Each robot has two electrical boxes on its deck, and this piece shuts one of them against hose water and dust. The box is open at the top, 140 × 320 mm outside, with walls of 1.9 mm sheet. A foam gasket 6 mm thick lies on its rim. Four posts with M5 threads stand inside at ±57 and ±135 mm from the centre, and their tops are 3.8 mm above the rim. Cable glands stick out of both short walls, and their highest corners lie 12.9 mm below the rim. Leave them free. Above the posts there are 25 mm of room. The barn is at −15 to 40 °C with ammonia in the air, and fitters open the box on site. The yearly need is 600.

The foam seals only if the cover stays flat between screws 270 mm apart. I fold a tray from 1.9 mm S235, whose turned-down walls stiffen the long edges and shed water past the joint.

It measures 150 × 330 mm outside. That leaves 3.1 mm between its walls and the box, so it drops on easily even with coating on both.

The cover rests on the posts, so the foam is always squeezed from 6 to 3.8 mm, however hard the screws are turned. The walls are 16 mm high outside. Less the sheet and the gap, they reach 16 − 1.9 − 3.8 = 10.3 mm below the rim and stay 2.6 mm above the glands.

Four 5.5 mm holes take M5 screws, which need sealing washers because they lie inside the gasket. The tray is laser-cut, folded and powder coated.

CAD program (build123d, mm):

```python
"""Box cover, drawn upside down: its top face lies on z = 0, and its walls stand up from there."""

from build123d import *

G16, G14, G13, G11 = 1.52, 1.9, 2.28, 3.04
P5 = 4.76
P8 = 7.94
BEND_R = {G16: 2, G14: 2, G13: 3, G11: 3.2, P5: 5.5, P8: 10}
CLEAR = {3: 3.4, 4: 4.5, 5: 5.5, 6: 6.6, 8: 9, 10: 11}
SIDES = (1, -1)  # left, right
BOX_W = 140
BOX_L = 320
BOX_POSTS = [(x, y) for x in (-57, 57) for y in (-135, 135)]
BASE, HANG = (Align.CENTER, Align.CENTER, Align.MIN), (Align.CENTER, Align.CENTER, Align.MAX)


def bore(places, d, depth):
    """Holes from each place along its -z, in the part that is open."""
    with Locations(*places):
        Cylinder(d / 2, depth, align=HANG, mode=Mode.SUBTRACT)


def outline(points, radius=0):
    """A polygon with rounded corners; a point's third number is its own radius."""
    if sum(a[0] * b[1] - a[1] * b[0] for a, b in zip(points, [*points[1:], points[0]])) < 0:
        points = points[::-1]
    face = Face(Wire.make_polygon([p[:2] for p in points]))
    for p in points:
        if r := p[2] if len(p) > 2 else radius:
            face = face.fillet_2d(r, [face.vertices().sort_by_distance(p[:2])[0]])
    return face


def strip(points, t):
    """The section of a folded sheet: one face runs through the points, and the metal lies to their left."""
    ways = [(Vector(b) - Vector(a)).normalized() for a, b in zip(points, points[1:])]
    near, far = [], []
    for p, a, b in zip(points, [ways[0], *ways], [*ways, ways[-1]]):
        q = Vector(p) + Vector(-a.Y - b.Y, a.X + b.X) * (t / (1 + a.dot(b)))
        turn = a.cross(b).Z
        bent = abs(turn) > 1e-6
        near.append((*p, bent * (BEND_R[t] + t * (turn > 0))))
        far.append((q.X, q.Y, bent * (BEND_R[t] + t * (turn < 0))))
    return outline(near + far[::-1])


def tray(width, length, height, t):
    """An open box folded from one sheet, standing on z = 0, with relieved corners."""
    knee = BEND_R[t] + t
    with BuildPart() as box:
        for plane, wide, run in ((Plane.XZ, width, length), (Plane.YZ, length, width)):
            with BuildSketch(plane):
                add(strip([(-wide / 2, height), (-wide / 2, 0), (wide / 2, 0), (wide / 2, height)], t))
            extrude(amount=run / 2 - knee - 0.5, both=True)
        with Locations(*[(side * (width - t) / 2, 0, knee + t) for side in SIDES]):  # the side walls run on to close the corners
            Box(t, length - 2 * t - 0.6, height - knee - t, align=BASE)
    return box.part


with BuildPart() as cover:
    add(tray(BOX_W + 10, BOX_L + 10, 16, G14))
    bore([Pos(*p, G14) for p in BOX_POSTS], CLEAR[5], G14)

result = cover.part
```
